Dust that the spinning floor brush throws down behind itself must not escape under the robot. A strip behind the brush has to hold it back until the suction takes it.

Distances are from the floor under the robot's middle, x forward, z up.

- Seat: a step in the brush's bottom plate, x -52 to -46, ceiling at z 5, plate underside at z 3.5, 158 mm long. It has walls behind and at the ends; its front is open to the brush, but for two ribs, each 3 mm wide, that run forward from x -46.
- Brush: radius 19 round x -28, z 19, and 156 mm long.

The robot drives forward at 0.3 m/s and also reverses over rug edges and tile joints. The brush unit can sink 1.7 mm at the brush, so the strip will touch the floor at times and must not scratch it. Expect grit and damp. 60,000 a year.

It must touch floors without scratching them, so it is rubber; EPDM stands damp. Ordinary black EPDM can leave dark streaks on a pale floor, so it must be a non-marking grade. The section is the same all along, so it is extruded and cut to 156 mm, the length of the brush.

The body is 5.6 mm wide, for the 6 mm step, and is glued to the ceiling at z 5. No wall stands in front of it, and the two ribs back only 6 mm of its length, so when the robot reverses the glue takes the push, over 5.6 x 156 = 874 mm². Glue holds poorly on bare EPDM, so the strip's top is primed first. At its front edge a lip goes down to 0.3 mm above the floor. The lip's front face is upright and stops the dust; it stays 4 mm clear of the brush.

Behind the lip the underside rises at about 32° to z 3.2, just below the plate. When the robot reverses, a rug edge meets this ramp and lifts the brush unit instead of catching the strip. The lip is 1 mm wide at the bottom and thickens upward, so it flexes at the floor and stays firm at its root.

CAD program (build123d, mm):

```python
"""Scraper."""

from functools import cache
from build123d import *

DRAFT = 0.6
ROLLER_Y = (-85, 71)
GUARD_Z = 3.5
MOUTH_X = (-52, -6)
ACROSS = Plane.XZ  # x forward, y up, z toward the right side


def outline(*corners):
    """A polygon; a third number rounds that corner."""
    if sum(a[0] * b[1] - b[0] * a[1] for a, b in zip(corners, corners[1:] + corners[:1])) < 0:
        corners = corners[::-1]
    with BuildSketch() as sketch:
        Polygon(*[c[:2] for c in corners], align=None)
        for corner in corners:
            if len(corner) == 3 and corner[2]:
                fillet(sketch.vertices().sort_by_distance((*corner[:2], 0))[0], corner[2])
    return sketch.sketch


def pad(sketches, z0, z1, draft=DRAFT, on=Plane.XY, mode=Mode.ADD):
    """Extrudes from z0 to z1 over a plane; the draft narrows it toward z1."""
    solids = []
    for sketch in sketches if isinstance(sketches, list) else [sketches]:
        for face in sketch.faces():
            face = face if face.normal_at().Z > 0 else -face
            rise = (0, 0, abs(z1 - z0))
            solid = Solid.extrude_taper(face, rise, draft) if draft else Solid.extrude(face, rise)
            solids.append(on.location * Pos(0, 0, z0) * (solid if z1 > z0 else solid.mirror(Plane.XY)))
    if mode != Mode.PRIVATE:
        add(solids, mode=mode)
    return solids


def block(sketches, z0, z1, on=Plane.XY, mode=Mode.ADD):
    return pad(sketches, z0, z1, 0, on, mode)


SCRAPER_SECTION = [(MOUTH_X[0] + 0.2, GUARD_Z + 1.5), (MOUTH_X[0] + 0.2, GUARD_Z - 0.3), (MOUTH_X[0] + 4.8, 0.3), (MOUTH_X[0] + 5.8, 0.3), (MOUTH_X[0] + 5.8, GUARD_Z + 1.5)]


@cache
def make_scraper():
    with BuildPart() as scraper:
        block(outline(*SCRAPER_SECTION), -ROLLER_Y[1], -ROLLER_Y[0], ACROSS)
    return scraper.part


result = make_scraper()
```
